The floor of a lead-acid battery cabinet lets room air in from below and keeps fingers out. Hydrogen on boost charge calls for at least 193 cm² of opening, and no 12.5 mm ball may pass (IP20). From the middle of the cabinet's frame, door not counted, x to the side and y to the front, the plate lies on front and rear rails that begin at y = ±360 mm and on side rails that begin at x = ±308.5 mm. M6 screws go into the rails at x = ±200, y = ±378 mm, and one more at x = 100, y = 378 mm also holds the post of a door stay. The uprights fill the corners beyond x = ±298.5 and y = ±370 mm, and their flanges come in to x = ±322.5 mm farther along the sides. No battery rests on it. One per cabinet, 1,000 a year.

A flat sheet of 1.5 mm galvanised steel is enough, because the plate rests on rails all round and carries no battery. It is turret punched: over two hundred equal slots are made with the same tool, and the zinc needs no further finish.

**Vents.** Two fields hold 18 x 6 slots each, 216 in all. A slot of 60 x 7 mm opens 4.1 cm², so together they give about 885 cm², over four times the need. Their 7 mm width stops the 12.5 mm ball. At a pitch of 14 mm, 7 mm of metal stays between neighbours, and 20 mm between rows. Six more slots lie near the front.

**Outline.** The sheet is 640 x 786 mm. It laps 11.5 mm onto the side rails and stays 2.5 mm from the uprights' flanges. The corner notches clear the uprights by 2 mm.

**Fixing.** Five 8 mm holes give the M6 screws play for the welded base's tolerance.

The model, in CadQuery:

```python
"""Floor plate."""

import cadquery as cq

BOTH = (-1, 1)
PANEL_HOLE = 8  # for M6, with play for the frame's tolerance
WIDTH = 700
DEPTH = 830
SKIN = 1.5
DOOR_DEPTH = 21
DOOR_GAP = 4
BODY_X, BODY_Y = WIDTH / 2, (DEPTH - DOOR_DEPTH - DOOR_GAP) / 2
RETURN_PLAY = 1  # between the frame and each return of a side panel
FRAME_X = BODY_X - SKIN
FRAME_Y = BODY_Y - SKIN - RETURN_PLAY
SLOT_L, SLOT_W, SLOT_PITCH, SLOT_ROW_PITCH = 60, 7, 14, 80  # vents, IP20
SLOT_FIELD_X, SLOTS_ACROSS = 135, 18
FLOOR_X, FLOOR_Y, FLOOR_SLOT_ROWS = 320, 393, 6
FLOOR_SCREW_X, FLOOR_SCREW_Y = 200, 378
FLOOR_SCREWS = [(sx * FLOOR_SCREW_X, sy * FLOOR_SCREW_Y) for sx in BOTH for sy in BOTH]
TIE_SLOT_X, TIE_SLOT_Y = (-270, -168, -114, 35, 114, 270), 320
UPRIGHT = 50
UPRIGHT_LIP = 30
STAY_POST = (100, FLOOR_SCREW_Y)


def vents(y, rows):
    """Centres of two fields of vent slots."""
    return [
        (
            s * SLOT_FIELD_X + (i - (SLOTS_ACROSS - 1) / 2) * SLOT_PITCH,
            y + (j - (rows - 1) / 2) * SLOT_ROW_PITCH,
        )
        for s in BOTH
        for i in range(SLOTS_ACROSS)
        for j in range(rows)
    ]


uprights = (
    cq.Workplane("XY")
    .rarray(2 * FRAME_X, 2 * FRAME_Y, 2, 2)
    .rect(2 * (UPRIGHT + 2), 2 * (UPRIGHT_LIP + 2))
    .extrude(SKIN)
    .edges("|Z")
    .fillet(2)
)
slots = (
    cq.Workplane("XY")
    .pushPoints(vents(-SLOT_ROW_PITCH / 2, FLOOR_SLOT_ROWS) + [(x, TIE_SLOT_Y) for x in TIE_SLOT_X])
    .slot2D(SLOT_L, SLOT_W, 90)
    .extrude(SKIN)
)
holes = (
    cq.Workplane("XY")
    .pushPoints(FLOOR_SCREWS + [STAY_POST])
    .circle(PANEL_HOLE / 2)
    .extrude(SKIN)
)

plate = (
    cq.Workplane("XY")
    .rect(2 * FLOOR_X, 2 * FLOOR_Y)
    .extrude(SKIN)
    .cut(uprights)  # clears the uprights
    .cut(slots)
    .cut(holes)
)

result = plate
```
